- Lower half of a cookie press's head: screws onto the dough barrel, guides the plunger's rod and carries its holding latch.
- Datum: bottom rim z = 0; x points to the handle.
- Barrel: neck 53.2 mm, end at z = 15, shoulder at −0.5. Outer ridge 55 mm across, pitch 4 mm, its middle 8.4 mm from the end.
- Rod: 8 × 8 mm channel, 1 mm thick, web at x = −4, toothed edges at +4. The piston's square hub, 13.8 mm, must stop at z = 7.2.
- Latch: sits at z = 17.5. Its 6.6 mm sockets, 6.5 deep, lie at radius 14.6, 76° and 256°; 2.9 × 9.5 screws. Pulls up with 300 N, briefly 600 N.
- Upper half: meets at z = 27.5, 70 mm across, tongue 64.4 mm. Posts at (±15, ±15) end at z = 23.5; 3.5 × 19 screws from below; 530 N pull.
- Button: 18.4 mm, axis z = 27.5 towards −x; its flange stops outwards at x = −23.
- Hand-washed; 200,000 yearly.

One piece has to be nut, floor and rod guide, and dough may touch it. I mould it in PP, with the thread's sleeve unscrewed from the mould. The nut's ridge leaves 53.6 mm; if the bore were about 55.3 mm again above it, the sleeve's end would catch by some 0.85 mm all round and could not unscrew. So the bore narrows to 53.5 mm from z = 11.5 up, and the ridge runs on upwards at full depth until it merges with that step. The barrel's own ridge ends at about z = 11 and keeps its room, and its neck has 0.15 mm of play all round in the step. The price is a wall up to about 4 mm thick there, which may sink slightly outside.

The floor's dough side is a smooth cone, 2.5 mm thick near the barrel, about 3.5 mm at the bosses where the latch pulls, and 5 mm at the centre. A square guide hangs below it to z = 7.2 and so stops the piston's hub. That gives the rod 9.1 mm of guidance above a 1.2 mm lead-in. The rod runs on its web and flanks, held by a tongue inside the channel, while the teeth run free.

Two bosses, 6.4 mm across and 6.5 mm high, locate the latch and take its screws. Four 11 mm towers rise to the upper half's posts. Each closing screw carries about 530 / 4 = 133 N, and its head sits in a recess about 3.4 mm deep, just inside the floor's surface.

Seven gussets, 1.5 mm thick, tie floor and towers to the wall. They also keep the piece from turning while the sleeve unscrews. A cross wall with a round notch cradles the button.

The part in CadQuery (millimetres):

```python
"""Lower housing. Its floor roofs the barrel: a smooth cone, thickest at the rod's guide."""

from math import cos, radians, sin, tan
import cadquery as cq

HEAD_Z = 128
SEAM_Z = 155.5
DISC_Z, NECK_L = 7, 15  # the cookie disc's height above the baking sheet, and the length of barrel that the head takes
WALL, DRAFT, PLAY, LEAD_IN = 2.5, 0.75, 0.2, 0.4  # of the mouldings
FLOOR_Z = HEAD_Z + NECK_L
FLOOR_TOP = FLOOR_Z + WALL
BORE_R = 25
NECK_R, THREAD_PITCH, THREAD_DEPTH, CREST_W, FLANK, TURNS, RUN_OUT = 26.6, 4, 0.9, 1.2, 30, 1.75, 20
THREAD_MID, THREAD_STEP = 8.4, 1.6  # from the barrel's end, which leaves a plain pilot, and on to the nut's ridge
NUT_R = NECK_R + THREAD_DEPTH + PLAY
# Above the barrel's ridge the bore narrows to a collar, just inside the nut's ridge, so that the thread's sleeve can unscrew
COLLAR_R, COLLAR_Z = NUT_R - THREAD_DEPTH - 0.05, 11.5
RUN_ON = 2  # turns from the middle of the nut's ridge to its upper end, which lies wholly within the collar
DISC_T = 1
BARREL_Z = DISC_Z + DISC_T
LOWER_H = SEAM_Z - HEAD_Z
LOWER_OUT = [(29, 0), (29.2, 6), (30.3, 13.5), (32.3, 18.5), (34.1, 23), (35, LOWER_H)]
RIM_R = 32.5
LOWER_IN = [(29.3, FLOOR_TOP - HEAD_Z), (30.3, 19.5), (31.8, 23.3), (32.3, 25)]
GUSSET_L = 15
GUSSET_T = 1.5
GUSSET_H = 5.5
FLOOR_CROWN = 2.5
BOSS_D = 6.4
BOSS_H = 6.5
PILOT_D = 2.4
PILOT_H = 7.8
POST_CLEAR_D = 3.8
SCREW_GRID, TOWER_D, TOWER_H, RECESS_D, RECESS_H = 30, 11, 6, 7, 3  # four screws close the head, their heads just inside the floor's surface
PAWL_FRONT = -20.5
EAR_R = 14.6
EAR_ANGLE = 76
ROD_W = 8
TOOTH_PITCH = 3.5
TOOTH_DEPTH = 1.7
ROD_T = 1
LIFT_TEETH = 32
TONGUE_W, TOOTH_ROOM = 3.5, 0.6  # of the rod's guides
PISTON_H = 14
SOCKET_W = 13.5
END_GAP = 1.2  # under the piston once it has sprung back from the last stroke
PISTON_Z, LIFT = BARREL_Z + END_GAP, LIFT_TEETH * TOOTH_PITCH
BUTTON_D = 18.4
CRADLE_X = PAWL_FRONT - WALL


def up(z):
    return cq.Workplane("XY", origin=(0, 0, z))


def down(z):
    return cq.Workplane(cq.Plane((0, 0, z), (1, 0, 0), (0, 0, -1)))


def thread(wall_r, depth, z):
    """A right-hand ridge, begun at height z; a negative depth points inward. It runs out into the wall below, and on into the collar above."""
    root, crest, rise = wall_r - depth / 3, wall_r + depth, TURNS * THREAD_PITCH / 2
    edge = crest - depth / 18  # the crest is slightly crowned
    half = CREST_W / 2 + abs(edge - root) * tan(radians(FLANK))
    corners = [(root, -half), (edge, -CREST_W / 2), (crest, 0), (edge, CREST_W / 2), (root, half)]
    section = cq.Face.makeFromWires(cq.Wire.makePolygon([cq.Vector(r, 0, h) for r, h in corners], close=True))
    crest_corners = [v for v in section.Vertices() if abs(abs(v.Z) - CREST_W / 2) < 1e-6]
    section = section.fillet2D(0.3, crest_corners)
    def ridge(height):
        helix = cq.Wire.makeHelix(THREAD_PITCH, height, wall_r)
        return cq.Workplane("XZ").add(section.outerWire()).toPending().sweep(helix, isFrenet=True)

    ramp = [
        (r * cos(radians(180 * TURNS + angle)), r * sin(radians(180 * TURNS + angle)))
        for r, angle in [(root, 1), (crest + depth, -RUN_OUT), (crest + 2 * depth, 1)]
    ]
    lower = (
        ridge(rise)
        .cut(up(rise).polyline(ramp).close().extrude(THREAD_PITCH / 2, both=True))
        .rotate((0, 0, 0), (1, 0, 0), 180)
    )
    return ridge(RUN_ON * THREAD_PITCH).add(lower).translate((0, 0, z))


def both_sides(side):
    """The corners of an outline that is symmetric about y = 0, from those of one side."""
    return side + [(x, -y) for x, y in reversed(side)]


def rod_guide(z, height):
    """The way through a guide, entered from below. The rod runs on its flanks, and on its web, which a tongue holds from inside; the teeth run free."""
    half = ROD_W / 2

    def way_outline(grow):
        back, web = -half - PLAY - grow, ROD_T - half + PLAY + grow
        teeth, front = half - TOOTH_DEPTH - PLAY - grow, half + TOOTH_ROOM + grow
        flank = half + PLAY + 0.05 + grow
        room = half + TOOTH_ROOM + grow
        tongue = TONGUE_W / 2 - grow
        return both_sides(
            [(back, -flank), (teeth, -flank), (teeth, -room), (front, -room), (front, -tongue), (web, -tongue)]
        )

    way = (
        up(z)
        .polyline(way_outline(height * tan(radians(DRAFT))))
        .close()
        .workplane(offset=height)
        .polyline(way_outline(0))
        .close()
        .loft(ruled=True)
    )
    back, front = -half - PLAY - 2 * LEAD_IN, half - TOOTH_DEPTH + 0.8
    web = ROD_T - half + PLAY + 2 * LEAD_IN
    flank, tongue = half + TOOTH_ROOM + 0.3, (TONGUE_W - 0.6) / 2
    entry = (
        up(z)
        .polyline(both_sides([(back, -flank), (front, -flank), (front, -tongue), (web, -tongue)]))
        .close()
        .extrude(1.2, taper=30)
    )
    return way.union(entry)


def ear_bosses(z):
    """Two bosses locate the latch and take its screws."""
    return up(z).polarArray(EAR_R, EAR_ANGLE, 360, 2).circle(BOSS_D / 2).extrude(BOSS_H, taper=DRAFT)


def ear_pilots(z):
    return (
        up(z + BOSS_H - PILOT_H)
        .polarArray(EAR_R, EAR_ANGLE, 360, 2)
        .circle(PILOT_D / 2 - 0.1)
        .extrude(PILOT_H, taper=-DRAFT)
    )


floor, top, guide = NECK_L, FLOOR_TOP - HEAD_Z, PISTON_Z + PISTON_H + LIFT - HEAD_Z

# cradle for the button
cradle = up(top).center(CRADLE_X - 1, 0).rect(2, 60).extrude(LOWER_H, taper=DRAFT)
# gussets tie floor and screw towers to the wall
gussets = (
    up(top)
    .polarArray(NECK_R + 0.5, -135, 270, 7)
    .rect(GUSSET_L, GUSSET_T)
    .extrude(GUSSET_H, taper=DRAFT)
)
room = (
    cq.Workplane("XZ")
    .moveTo(0, top)
    .lineTo(*LOWER_IN[0])
    .spline(LOWER_IN[1:], includeCurrent=True)
    .lineTo(RIM_R, LOWER_H)
    .lineTo(0, LOWER_H)
    .close()
    .revolve(360, (0, 0, 0), (0, 1, 0))
    .cut(cradle)
    .cut(gussets)
)

button_notch = cq.Solid.makeCylinder(
    BUTTON_D / 2 + PLAY, 30, cq.Vector(CRADLE_X + 1, 0, LOWER_H), cq.Vector(-1, 0, 0)
)

# screw towers
towers = up(top).rarray(SCREW_GRID, SCREW_GRID, 2, 2).circle(TOWER_D / 2).extrude(TOWER_H, taper=DRAFT)
recesses = (
    down(floor + RECESS_H)
    .rarray(SCREW_GRID, SCREW_GRID, 2, 2)
    .circle(RECESS_D / 2)
    .extrude(RECESS_H + FLOOR_CROWN, taper=-DRAFT)
)
clearances = (
    down(top + TOWER_H)
    .rarray(SCREW_GRID, SCREW_GRID, 2, 2)
    .circle(POST_CLEAR_D / 2)
    .extrude(TOWER_H, taper=-DRAFT)
)

# rod guide, which also stops the piston's rise
socket = cq.Sketch().rect(SOCKET_W + 0.5, SOCKET_W + 0.5).vertices().fillet(2)
guide_block = down(floor).placeSketch(socket).extrude(floor - guide, taper=DRAFT)

housing = (
    cq.Workplane("XZ")
    .moveTo(*LOWER_OUT[0])
    .spline(LOWER_OUT[1:], includeCurrent=True)
    .lineTo(0, LOWER_H)
    .lineTo(0, floor - FLOOR_CROWN)
    .lineTo(BORE_R, floor)
    .lineTo(COLLAR_R, floor)
    .lineTo(COLLAR_R, COLLAR_Z)
    .lineTo(NUT_R - 0.05, COLLAR_Z)
    .lineTo(NUT_R + 0.1, 0)
    .close()
    .revolve(360, (0, 0, 0), (0, 1, 0))
    .edges()
    .filter(lambda e: e.geomType() == "CIRCLE" and abs(e.radius() - COLLAR_R) < 0.01 and e.Center().z > COLLAR_Z + 1)
    .fillet(0.4)  # the bevel on the barrel's end clears it
    .cut(room)
    .cut(button_notch)
    .union(towers)
    .cut(recesses)
    .cut(clearances)
    .union(guide_block)
    .cut(rod_guide(guide, top - guide))
    .union(ear_bosses(top))
    .cut(ear_pilots(top))
    .union(thread(NUT_R, -THREAD_DEPTH, floor - THREAD_MID - THREAD_STEP))
)

result = housing
```
